A paper-feed motor drives its machine's first gear wheel through this pinion. The wheel has module 0.8 and a 20° pressure angle, and its centre distance and ratio call for 20 teeth without profile shift. Its toothed band is 10 mm wide and starts at the pinion's rear face. The shaft is 7.99 mm across and ends flush with the front face. It delivers up to 0.9 N m in both directions, in constant starts and stops, for 90 million turns indoors, and the joint must carry twice that torque. Production is 100,000 a year.

Straight teeth on a single level are just what a powder press makes without any cutting, so the pinion is sintered steel, hardened against wear and blackened. The bore is ground after hardening.

Twenty teeth of module 0.8 give a 16 mm pitch circle, 17.6 mm over the tips and 14 mm at the roots. The flanks are involutes thinned by 0.05 mm for backlash, with 0.24 mm fillets at the roots. At 0.9 N m the force along the pitch circle is 0.9 / 0.008 = 113 N. Bending over the 10 mm width is about 113 / (10 × 0.8 × 0.32) = 44 MPa.

A set screw would need a hub beside the teeth, and so a second level in the press. The 7.965 mm bore is a press fit with 0.025 mm of interference, and 3 mm of metal under the roots keeps up the grip. By calculation it holds over 10 N m, against the 1.8 asked. Chamfers of 0.3 mm lead it on from either side.

CAD program (CadQuery, mm):

```python
"""Pinion."""

from math import acos, atan, cos, degrees, hypot, pi, radians, sin, tan
import cadquery as cq

MODULE, PINION_TEETH, PRESSURE_ANGLE, BACKLASH = 0.8, 20, 20, 0.05
SHAFT_D = 8
PINION_W = 10
BORE_CHAMFER = 0.3
EXTENSION_D = SHAFT_D - 0.01
PINION_BORE = EXTENSION_D - 0.025  # ground after hardening to a press fit


def polar(r, angle):
    return r * cos(radians(angle)), r * sin(radians(angle))


def pinion_blank():
    """Involute flanks from the base circle to the tip, radial below it."""
    pitch_r, pressure = MODULE * PINION_TEETH / 2, radians(PRESSURE_ANGLE)
    base_r, root_r, tip_r = pitch_r * cos(pressure), pitch_r - 1.25 * MODULE, pitch_r + MODULE
    foot = (MODULE * pi / 2 - BACKLASH) / 2 / pitch_r + tan(pressure) - pressure
    rolls = [tan(acos(base_r / tip_r)) * i / 8 for i in range(9)]
    flank = [polar(base_r * hypot(1, roll), degrees(foot - roll + atan(roll))) for roll in rolls]
    mirrored = [(x, -y) for x, y in reversed(flank)]
    tooth = (
        cq.Workplane("XY")
        .moveTo(*polar(root_r - MODULE, degrees(foot)))
        .lineTo(*flank[0])
        .spline(flank[1:], includeCurrent=True)
        .threePointArc((tip_r, 0), mirrored[0])
        .spline(mirrored[1:], includeCurrent=True)
        .lineTo(*polar(root_r - MODULE, -degrees(foot)))
        .close()
        .extrude(PINION_W)
    )
    gear = cq.Workplane("XY").circle(root_r).extrude(PINION_W)
    for i in range(PINION_TEETH):
        gear = gear.union(tooth.rotate((0, 0, 0), (0, 0, 1), 360 * i / PINION_TEETH))
    return (
        gear.edges("|Z")
        .filter(lambda e: abs(hypot(e.Center().x, e.Center().y) - root_r) < 0.01)
        .fillet(0.3 * MODULE)
    )


pinion = (
    pinion_blank()
    .cut(cq.Workplane("XY").circle(PINION_BORE / 2).extrude(PINION_W))
    .edges("%CIRCLE")
    .filter(lambda e: abs(e.radius() - PINION_BORE / 2) < 0.01)
    .chamfer(BORE_CHAMFER)
)

result = pinion
```
